A lift mast stands on a steel base and is also clamped by two trunnions 820 mm higher. Both are weldments, so the gap under the mast's foot differs from truck to truck: 2 mm is nominal. Fill it, so that foot and trunnions bear together. There is one place on each side, 240 a year.

For the right side, datum is the lift ram's axis, x outward, y forward. Two M12 screws pass at x = +57 and −75, y = 0. The ram's own foot screw, with a head 27 mm across, must drop out downward at the datum without the mast being moved.

The foot's flat face runs from x = −107 to +80 and from y = −24 to +188. An upright of the base begins at x = +90, a cross plate ends at y = −36. The ram pushes down with up to 26 kN. Damp floors.

A gap that is known only when the mast stands in its seats is best filled by a flat sheet of the right thickness. The outline stays the same and is laser cut from S235 in whatever gauge is picked; 2 mm is the normal one. It is tumbled, since a burr would falsify the thickness, and zinc plated.

The piece covers x = −95 to +80 and y = −24 to +188, or 175 × 212 mm, nearly all of the foot's face. The 26 kN press mainly near the ram, which stands 24 mm from the rear edge: on the 48 mm of depth centred on it, 7,500 mm² without the holes, that is 3.5 MPa, still little for S235. With the whole face filled, the foot can't rock on a narrow strip. It keeps 10 mm from the upright and 12 from the cross plate.

Two 13.5 mm holes pass the M12 screws, which also keep the shim in place. A 28 mm hole on the datum lets the ram's screw fall through. Turned over, the same piece fits the left side.

The model, in CadQuery:

```python
"""Foot shim. Picked so that the mast's foot and its trunnions bear together.
Drawn in the truck's coordinates: the datum, the ram's axis, lies at x = 235, y = 896."""

import cadquery as cq

CLEAR = {3: 3.4, 4: 4.5, 5: 5.5, 6: 6.6, 8: 9, 10: 11, 12: 13.5, 16: 17.5, 20: 22}
CHANNEL_W = 150
SHIM_T = 2
CROSS_Y = 860
MAST_Y, OUTER_X = 1009, 315
MAST_FRONT = MAST_Y + CHANNEL_W / 2
RAM_X = 235
RAM_Y = 896
FOOT_SCREWS = [(x, RAM_Y) for x in (292, 160, -160, -292)]
ACCESS_D = 28

result = (
    cq.Workplane("XY", origin=(140, CROSS_Y + 12, 0))
    .box(OUTER_X - 140, MAST_FRONT - (CROSS_Y + 12), SHIM_T, centered=False)
    .edges("|Z")
    .fillet(8)
    .faces(">Z")
    .workplane(origin=(0, 0, 0))
    .pushPoints(FOOT_SCREWS[:2])
    .hole(CLEAR[12])
    .faces(">Z")
    .workplane(origin=(0, 0, 0))
    .pushPoints([(RAM_X, RAM_Y)])
    .hole(ACCESS_D)
)
```
